- Small half of a compound gear in a servo. It turns freely on a fixed pin, is driven by a bell-shaped wheel and drives the next wheel at 1 : 4.375.
- Datum: its lower end, z up.
- Pin: hardened, 1.5 mm, full length.
- Bell: its roof, 2.2 mm thick, lies at z 0 to 2.2 and can take a hole of any shape, 3.5 mm across.
- Next wheel: 35 teeth, module 0.4, 20 degrees, shift -0.2, each tooth thinned by 0.05 mm for the pair's backlash, outside 14.64 mm, centres 8.75 mm, teeth at z 2.65 to 5.65.
- End stops: a fixed nose at z = -0.05 and a bush at z = 6.
- Tooth force at stall about 230 N; idles at about 830 rpm; greased.
- 60,000 are needed each year.

35 / 4.375 gives 8 teeth of module 0.4. A shift of +0.65 avoids undercut and thickens the roots. The root circle is 2.72 mm, so a 1.55 mm bore for the pin still leaves a rim of almost 0.6 mm.

At 230 N the flanks need a hard skin over a tough core, hence 16MnCr5, case-hardened. The bar is turned and hobbed from end to end, which needs no run-out groove.

Over the lowest 2.2 mm the same teeth are turned down from 4.4 to 3.52 mm. They key into the bell's star-shaped hole with 0.02 mm of press, and the shoulder above sets the depth. No separate key or weld is needed.

The length is 5.85 mm: 0.2 mm past the next wheel, and 0.15 mm short of the upper bush so that the gear can't bind. The free end is chamfered by 0.3 mm.

The model, in CadQuery:

```python
"""Second pinion."""

from math import acos, cos, pi, radians, sin, tan
import cadquery as cq

ROOM_Z = 35.2
DECK_Z = 21.6


class Teeth:
    """Involute teeth; tip is the outside diameter."""

    def __init__(self, count, module, shift, tip, backlash=0):
        self.count = count
        self.module = module
        self.shift = shift
        self.tip = tip
        self.backlash = backlash

    @property
    def root(self):
        return self.module * (self.count - 2.5 + 2 * self.shift)


class Bush:
    """A brass bush for a gear pin; knurl is the diameter over its crests, seat the bore that grips it."""

    def __init__(self, bore, seat, knurl, length):
        self.bore = bore
        self.seat = seat
        self.knurl = knurl
        self.length = length


PRESSURE_ANGLE = 20
SECOND_PINION = Teeth(8, 0.4, 0.65, 4.4)
FIRST_FACE = 0.8
SECOND_FACE = 1.2
OUTPUT_FACE = 5
SECOND_STUB = 3.5
STUB_PRESS, STUB_LEAD = 0.02, 0.15  # the press only centres the wheel; stub and star hole are both chamfered
BELL_ROOF = 2.2
SECOND_BORE = 1.55
DECK_BUSH = Bush(2.51, 6.8, 6.86, 1.9)
FLOAT, END_PLAY = 0.05, 0.15  # under each gear, and over each stack
GEAR_GAP = 0.45
LEAD_IN = 0.3
FIRST_Z = DECK_Z + DECK_BUSH.length + FLOAT
SECOND_Z = FIRST_Z + FIRST_FACE + GEAR_GAP
OUTPUT_Z = SECOND_Z + SECOND_FACE + GEAR_GAP
THIRD_Z = OUTPUT_Z + OUTPUT_FACE + GEAR_GAP - FLOAT
BELL_H = THIRD_Z - GEAR_GAP - SECOND_Z
SECOND_PINION_Z = SECOND_Z + BELL_H - BELL_ROOF
SECOND_PINION_L = ROOM_Z - END_PLAY - SECOND_PINION_Z


def flank(teeth, tip):
    """Radius and half angle of a tooth, from the foot of its involute to the tip diameter."""
    pitch, pressure = teeth.module * teeth.count / 2, radians(PRESSURE_ANGLE)
    base = pitch * cos(pressure)
    half = (teeth.module * (pi / 2 + 2 * teeth.shift * tan(pressure)) - teeth.backlash) / (2 * pitch)
    foot = max(base, teeth.root / 2)
    radii = [foot + (tip / 2 - foot) * (k / 5) ** 1.5 for k in range(6)]
    return [(r, half + tan(pressure) - pressure - tan(acos(base / r)) + acos(base / r)) for r in radii]


def gear_outline(teeth):
    """A toothed outline with one tooth on +x."""
    side, root, step = flank(teeth, teeth.tip), teeth.root / 2, 2 * pi / teeth.count
    foot, top = side[0], side[-1]
    outline = cq.Workplane("XY").moveTo(root * cos(foot[1]), -root * sin(foot[1]))
    for k in range(teeth.count):
        def at(r, a):
            return r * cos(k * step + a), r * sin(k * step + a)

        outline = (
            outline
            .lineTo(*at(foot[0], -foot[1]))
            .spline([at(r, -a) for r, a in side[1:]], includeCurrent=True)
            .threePointArc(at(top[0], 0), at(*top))
            .spline([at(r, a) for r, a in side[-2::-1]], includeCurrent=True)
            .lineTo(*at(root, foot[1]))
            .threePointArc(at(root, step / 2), at(root, step - foot[1]))
        )
    return outline.close()


teeth = SECOND_PINION
length = SECOND_PINION_L
stub = SECOND_STUB
stub_l = BELL_ROOF
bore = SECOND_BORE
nose = LEAD_IN

key, tip = (stub + STUB_PRESS) / 2, teeth.tip / 2
stub_cut = (
    cq.Workplane("XZ")
    .polyline([(key - STUB_LEAD, 0), (tip + nose, 0), (tip + nose, stub_l), (key, stub_l), (key, STUB_LEAD)])
    .close()
    .revolve(360, (0, 0, 0), (0, 1, 0))
)
nose_cut = (
    cq.Workplane("XZ")
    .polyline([(tip - nose, length), (tip + nose, length - 2 * nose), (tip + nose, length)])
    .close()
    .revolve(360, (0, 0, 0), (0, 1, 0))
)

result = (
    gear_outline(teeth)
    .extrude(length)
    .cut(stub_cut)
    .cut(nose_cut)
    .faces(">Z")
    .workplane(origin=(0, 0, length))
    .hole(bore)
)
```
